This frame carries the drive and wings of a 2 g flapping craft that hovers indoors. We need 20 a year. Measure y from the wing pivot and heights from the motor's underside.

- Gearhead: 6 mm diameter, upright at y = −17.2, front face at 16.5 mm.
- Crank: 0.6 mm wire on the same axis. It needs a top bearing above its highest arm, which reaches 32.5 mm. The rods' eyes sweep a 6.5 mm radius round it.
- Wings: two hubs stacked on a 0.5 mm pivot pin, from 26.0 to 31.7 mm. Their blades swing to within 11 degrees of the frame's plane.
- Mast: 0.7 mm diameter, upright at y = −6.8.

The blades are 27 mm deep and can't be folded, yet the wings must come out for replacement. The drive stalls at 9 N mm, and each of the two rods pushes with up to 1.4 N.

The wings decide the layout. The pivot pin needs support above and below the hubs, but a 27 mm blade can't enter a closed window. I split the lower arm into two halves that overlap in two eyes, 0.2 mm apart. The far half springs down to let a wing in, and the pin locks both eyes.

The frame is printed flat in resin, as 20 a year don't justify a mould, and the layers then run along every member. Holes and motor seat are drilled afterwards.

Most bars are 1 mm square. The drive's torque bends the two struts most at the motor ring, so they thicken there from 1.3 to 2 mm. The ring is bored 6.05 mm to leave room for glue, and two lugs stop the gearhead at its height.

A 1 mm pad round the pivot takes the wings' lift and holds the top bar 0.4 mm clear of the crank.

CAD program (FreeCAD, mm):

```python
"""Frame."""

import math
import FreeCAD as App
import Part
from FreeCAD import Vector

CRANK_Y = -17.2
PIN_WIRE = 0.5
PIN_HOLE, CRANK_HOLE = 0.6, 0.7  # width of the notch for the pivot pin's bend, and the crank's running hole as drilled; oiled, with no bushing
PIN_SEAT = 0.5  # the frame holds the pivot pin without play
DRILL_STOCK = 0.01  # the holes close up by 0.1 or more in printing and are drilled to size; they are drawn just under the drill
BEND_R = 1
HUB_PLAY = 0.2  # under, between and over the two hubs
LEAD_IN = 0.15
HUB_OUTER, HUB_INNER = 1.1, 1.65  # from the beam's middle toward the frame, and toward the other wing
LOWER_WING_Z = 27.1
UPPER_WING_Z = LOWER_WING_Z + 2 * HUB_INNER + HUB_PLAY
WINDOW_BOTTOM = LOWER_WING_Z - HUB_OUTER - HUB_PLAY
THRUST_PAD = 1  # under the top bar: takes the wings' lift and keeps the bar clear of the crank's top arm
WINDOW_TOP = UPPER_WING_Z + HUB_OUTER + HUB_PLAY + THRUST_PAD
BAR, BAR_EDGE = 1, 0.15
STRUT_W, STRUT_T = 1.2, 1.3  # in the frame's plane, and across it
STRUT_FOOT_T = 2  # across it at the ring, where the drive's torque bends the struts most
TOP_BAR_Z = WINDOW_TOP + BAR / 2
BOSS_D, BOSS_PROUD = 1.9, 0.15
BOSS_H = BAR + BOSS_PROUD
BOSS_TOP = WINDOW_TOP + BOSS_H
LOWER_ARM_Z = WINDOW_BOTTOM - BOSS_PROUD - BAR / 2
STRUT_Y, END_POST_Y = -24.8, 9.4
POST_Y = -7.7
LAP_GAP, LAP_Y, DIP_Y = 0.2, 4.5, 6.5
LAP_Z = WINDOW_BOTTOM - BOSS_H - LAP_GAP - BAR / 2
MAST_Y = POST_Y + 0.9  # seats of the sails' carbon mast
MAST_HOLE = 0.7
RING_D, RING_BORE, RING_H, RING_TOP = 7.3, 6.05, 2, 16.1  # glued seat for the 6 mm gearhead, drilled in line with the crank's top bearing
SEAT_STOCK, DRILL_POINT = 0.03, 118  # left in the seat for the drill, and the drill's point
STOP_W, STOP_H, STOP_REACH = 1, 0.8, 0.6  # a lug on each strut's foot; the drill's point faces them, and the gearhead is pushed home against them
PIVOT_PIN_ANGLE = 70
PIVOT_PIN_Z = BOSS_TOP + PIN_WIRE / 2  # its bend lies in a notch of the boss, which keeps it from turning
MOTOR_D = 6
BODY_LENGTH = 16.5
X, Y, Z = Vector(1, 0, 0), Vector(0, 1, 0), Vector(0, 0, 1)


def turned(points, at):
    """A solid of revolution about the upright axis through at, from (radius, height) corners."""
    profile = Part.makePolygon([Vector(radius, 0, height) for radius, height in points + points[:1]])
    return Part.Face(profile).revolve(Vector(0, 0, 0), Z, 360).translated(Vector(*at))


def pin_hole(at, diameter, length, lead_in=LEAD_IN):
    """An upright hole for a drill of that diameter, centred on at, with a lead-in at both ends."""
    radius = (diameter - DRILL_STOCK) / 2
    end = length / 2
    return turned([(0, -end), (radius + lead_in, -end), (radius, lead_in - end),
                   (radius, end - lead_in), (radius + lead_in, end), (0, end)], at)


TOP_BAR_HOLES = [
    ((0, CRANK_Y, BOSS_TOP - BOSS_H / 2), CRANK_HOLE, BOSS_H),
    ((0, MAST_Y, BOSS_TOP - BOSS_H / 2), MAST_HOLE, BOSS_H),
    ((0, 0, BOSS_TOP - (BOSS_H + THRUST_PAD) / 2), PIN_SEAT, BOSS_H + THRUST_PAD),
]
LOWER_ARM_HOLES = [
    ((0, MAST_Y, LOWER_ARM_Z - BOSS_PROUD / 2), MAST_HOLE, BOSS_H),
    ((0, 0, LAP_Z), PIN_SEAT, BAR),
    ((0, 0, WINDOW_BOTTOM - BOSS_H / 2), PIN_SEAT, BOSS_H),
]
SEAT_SLOPE = 1 / math.tan(math.radians(DRILL_POINT / 2))
SEAT_DEPTH = BODY_LENGTH - (RING_TOP - RING_H) - SEAT_SLOPE * ((RING_BORE - MOTOR_D) / 2 + LEAD_IN)
MOTOR_SEAT = ((0, CRANK_Y, RING_TOP - RING_H), RING_BORE, SEAT_DEPTH)  # mouth, drill, depth


def outline(line, width):
    """The closed outline of a bar along a line of (y, z) corners, round at its ends and outer corners."""
    points = [Vector(0, *point) for point in line]
    loop = points + points[-2:0:-1]  # there and back, with the outline on the right
    corners = []
    for i, at in enumerate(loop):
        before = (at - loop[i - 1]).normalize()
        after = (loop[(i + 1) % len(loop)] - at).normalize()
        side, next_side = before.cross(X) * (width / 2), after.cross(X) * (width / 2)
        if before.cross(after).x > -1e-6:
            middle = at + (before - after).normalize() * (width / 2)
            corners.append([at + side, middle, at + next_side])
        else:
            corners.append([at + (side + next_side) * (1 / (1 + before.dot(after)))])
    edges = []
    for corner, following in zip(corners, corners[1:] + corners[:1]):
        if len(corner) == 3:
            edges.append(Part.Arc(*corner).toShape())
        edges.append(Part.LineSegment(corner[-1], following[0]).toShape())
    return Part.Wire(edges)


def members(lines, width, thickness):
    """Bars with rounded edges in the frame's plane, along lines of (y, z) corners."""
    bars = []
    for line in lines:
        face = Part.Face(outline(line, width)).translated(X * (-thickness / 2))
        bars.append(face.extrude(X * thickness))
    part = bars[0].multiFuse(bars[1:]).removeSplitter()
    edges = [e for e in part.Edges if abs(abs(e.CenterOfMass.x) - thickness / 2) < 1e-5]
    return part.makeFillet(BAR_EDGE, edges)


def rounded_rectangle(length, width, radius):
    x, y = length / 2 - radius, width / 2 - radius
    centres = [Vector(x, y, 0), Vector(-x, y, 0), Vector(-x, -y, 0), Vector(x, -y, 0)]
    arcs = [Part.makeCircle(radius, centre, Z, 90 * i, 90 * i + 90) for i, centre in enumerate(centres)]
    edges = []
    for arc, following in zip(arcs, arcs[1:] + arcs[:1]):
        edges += [arc, Part.makeLine(arc.Vertexes[-1].Point, following.Vertexes[0].Point)]
    return Part.Wire(edges)


def strut(foot, top):
    """A strut in the frame's plane between two (y, z) points, which tapers from its foot."""
    way = Vector(0, *top) - Vector(0, *foot)
    profiles = []
    for end, thickness in ((foot, STRUT_FOOT_T), (top, STRUT_T)):
        profile = rounded_rectangle(thickness, STRUT_W, BAR_EDGE)
        profile.Placement = App.Placement(Vector(0, *end), App.Rotation(Z, way))
        profiles.append(profile)
    return Part.makeLoft(profiles, True)


bore, mouth, lug = (RING_BORE - SEAT_STOCK) / 2, RING_BORE / 2 + 2 * LEAD_IN, MOTOR_D / 2 - STOP_REACH
foot, foot_z = (RING_D + RING_BORE) / 4, RING_TOP - RING_H + STRUT_W / 4
knee, post_bottom = (STRUT_Y, LOWER_ARM_Z), (POST_Y, LOWER_ARM_Z)
outer = [knee, (STRUT_Y, TOP_BAR_Z), (END_POST_Y, TOP_BAR_Z), (END_POST_Y, LOWER_ARM_Z), (DIP_Y, LOWER_ARM_Z), (LAP_Y, LAP_Z), (0, LAP_Z)]
inner = [(POST_Y, TOP_BAR_Z - BAR / 4), post_bottom, (0, LOWER_ARM_Z)]  # the post's round end lies inside the top bar
bars = members([outer, inner], BAR, BAR)
struts = [strut((CRANK_Y - foot, foot_z), knee), strut((CRANK_Y + foot, foot_z), post_bottom)]
frame = bars.multiFuse(struts).removeSplitter()

ring = Part.makeCylinder(RING_D / 2, RING_H, Vector(0, CRANK_Y, RING_TOP - RING_H))
stops = Part.makeBox(STOP_W, RING_D + BAR, BODY_LENGTH + STOP_H - RING_TOP,
                     Vector(-STOP_W / 2, CRANK_Y - (RING_D + BAR) / 2, RING_TOP))
frame = frame.fuse(ring).removeSplitter()
frame = frame.fuse(stops).removeSplitter()
seat = turned([(0, -BAR), (mouth, -BAR), (mouth, 0), (bore, mouth - bore), (bore, SEAT_DEPTH + SEAT_SLOPE * SEAT_STOCK / 2),
               (lug, SEAT_DEPTH + SEAT_SLOPE * (RING_BORE / 2 - lug)), (lug, 2 * RING_H), (0, 2 * RING_H)], MOTOR_SEAT[0])
frame = frame.cut(seat)

for at, drill, length in TOP_BAR_HOLES + LOWER_ARM_HOLES:
    boss = Part.makeCylinder(BOSS_D / 2, length, Vector(*at) - Z * (length / 2))
    frame = frame.fuse(boss).removeSplitter()
    frame = frame.cut(pin_hole(at, drill, length))

notch = Part.makeBox(BEND_R, PIN_HOLE, BEND_R, Vector(0, -PIN_HOLE / 2, 0))
notch = notch.cut(Part.makeCylinder(BEND_R - PIN_HOLE / 2, PIN_HOLE, Vector(BEND_R, -PIN_HOLE / 2, 0), Y))
notch = notch.rotated(Vector(0, 0, 0), Z, PIVOT_PIN_ANGLE).translated(Vector(0, 0, PIVOT_PIN_Z - BEND_R))
frame = frame.cut(notch)

result = frame.removeSplitter()
Part.show(result)
```
